- In a motor's holding brake, springs press this piece on a friction disc; a coil pulls it back by 0.3 mm.
- Coil body: 135 across, bore 50. The inner pole reaches out to 72, the outer pole begins at 108.
- Nine springs in 10 mm pockets on a 122 circle push with 1,500 N together, which the coil must overcome.
- The disc's lining, 110 outside and 80 inside, rubs on the other side and brings 25 N m.
- Three fixed round posts, 8.9 thick, stand on the same 122 circle, 120° apart, and take that torque.
- A hub of 49.4 turns through the middle.
- 400 a year.

It has to carry flux, stay flat and slide. S235 does the first cheaply, and a laser cuts the ring from plate.

Outside it matches the coil body at 135. The 52 bore covers all but 1 mm of the inner pole and clears the hub by 1.3 mm. Thickness follows from the flux: a pull of 1,500 N needs about 2.2 mWb, which crosses π x 72 x 7.6 = 1,720 mm2 at the coil's inner edge. That is 1.3 T, so 7.6 mm leaves some reserve for a stronger pull.

Three notches, open at the rim, take the posts. They are 9 wide, for 0.1 of play, and are milled because their flanks carry the torque and slide. Their round ends stay 0.5 mm clear of the posts, so only flanks touch. Both faces are ground, one for the air gap and one for the lining.

The model, in FreeCAD:

```python
"""Armature."""

import FreeCAD as App
import Part
from FreeCAD import Vector

BRAKE_D = 135
BRAKE_BORE = 50
BRAKE_CIRCLE = 122
SPACER_ANGLE = 45
ARMATURE_T = 7.6
ARMATURE_BORE = BRAKE_BORE + 2  # it covers the inner pole
SPACER_NOTCH = 9
NOTCH_END = BRAKE_CIRCLE / 2 - 0.5  # the centre of a notch's round end: only its flanks touch the spacer


def notch_cutter(notch):
    r = notch / 2
    outer = NOTCH_END + 2 * notch
    round_end = Part.Arc(Vector(NOTCH_END, r, 0), Vector(NOTCH_END - r, 0, 0), Vector(NOTCH_END, -r, 0))
    sides = Part.makePolygon([
        Vector(NOTCH_END, -r, 0),
        Vector(outer, -r, 0),
        Vector(outer, r, 0),
        Vector(NOTCH_END, r, 0),
    ])
    profile = Part.Wire([round_end.toShape()] + sides.Edges)
    return Part.Face(profile).extrude(Vector(0, 0, ARMATURE_T))


armature = Part.makeCylinder(BRAKE_D / 2, ARMATURE_T)
armature = armature.cut(Part.makeCylinder(ARMATURE_BORE / 2, ARMATURE_T))
cutter = notch_cutter(SPACER_NOTCH)
for i in range(3):
    armature = armature.cut(cutter.rotated(Vector(0, 0, 0), Vector(0, 0, 1), SPACER_ANGLE + i * 120))

result = armature.removeSplitter()
Part.show(result)
```
